- The foot of a column on which a label head is raised and lowered.
- It stands on a steel box beam 80 mm deep, whose corners are rounded by 8 mm and whose wall is 6 mm thick. Four M6 × 45 screws go down into that wall.
- Datum: the column's centre, on the beam's top.
- Two upright bars, 30 mm in diameter, stand at x = ±45 mm and rest on the beam. The block must hold them upright and fast.
- A lifting spindle turns at x = 0 in a flanged bush, 18 mm outside and 12 mm long, put in from above.
- Load: the head with a full roll, at most 420 N, acting 0.2 m in front of the column, so up to 84 N·m tipping it forward.
- The head's weight presses down on the bush. Dry hall.
- 60 a year.

The beam's flat top is only 80 − 2 × 8 = 64 mm deep, so the block is 60 mm deep and gains its footing in width: 160 mm, with the screws 140 × 40 mm apart. When the head tips it about its front edge, the rear screws are 50 mm away and share 84 / 0.05 = 1,680 N, or 840 N each. That is modest for M6.

I mill it from 6061 aluminium. Both 30.04 mm bar bores and the 18 mm bush bore are cut in one set-up, because the spindle binds if they are not parallel. The height of 35 mm gives each bar a socket longer than its own diameter and leaves 10 mm of the long screws for the beam's wall. Two M6 set screws per bar, 17 mm apart, press it against the back of its bore.

The model, in CadQuery:

```python
"""Foot block."""

import cadquery as cq

CLEAR = {3: 3.4, 4: 4.5, 5: 5.5, 6: 6.6, 8: 9}

COLUMN_BARS = (-45, 45)
COLUMN_D = 30
COLUMN_SEAT = COLUMN_D + 0.04
FOOT_BLOCK = (160, 60, 35)
FOOT_HOLES = (140, 40)

FOOT_SCREW_ZS = (9, 26)

block = (
    cq.Workplane("XY")
    .box(*FOOT_BLOCK, centered=(True, True, False))
    .edges("|Z")
    .fillet(3)
    .faces(">Z")
    .workplane(origin=(0, 0, 0))
    .pushPoints([(x, 0) for x in COLUMN_BARS])
    .hole(COLUMN_SEAT)
    .pushPoints([(0, 0)])
    .hole(18)
    .rarray(*FOOT_HOLES, 2, 2)
    .hole(CLEAR[6])
)

block = (
    block.copyWorkplane(cq.Workplane("XZ", origin=(0, -FOOT_BLOCK[1] / 2, 0)))
    .pushPoints([(x, z) for x in COLUMN_BARS for z in FOOT_SCREW_ZS])
    .circle(6 / 2)
    .cutBlind(-FOOT_BLOCK[1] / 2)
)

result = block
```
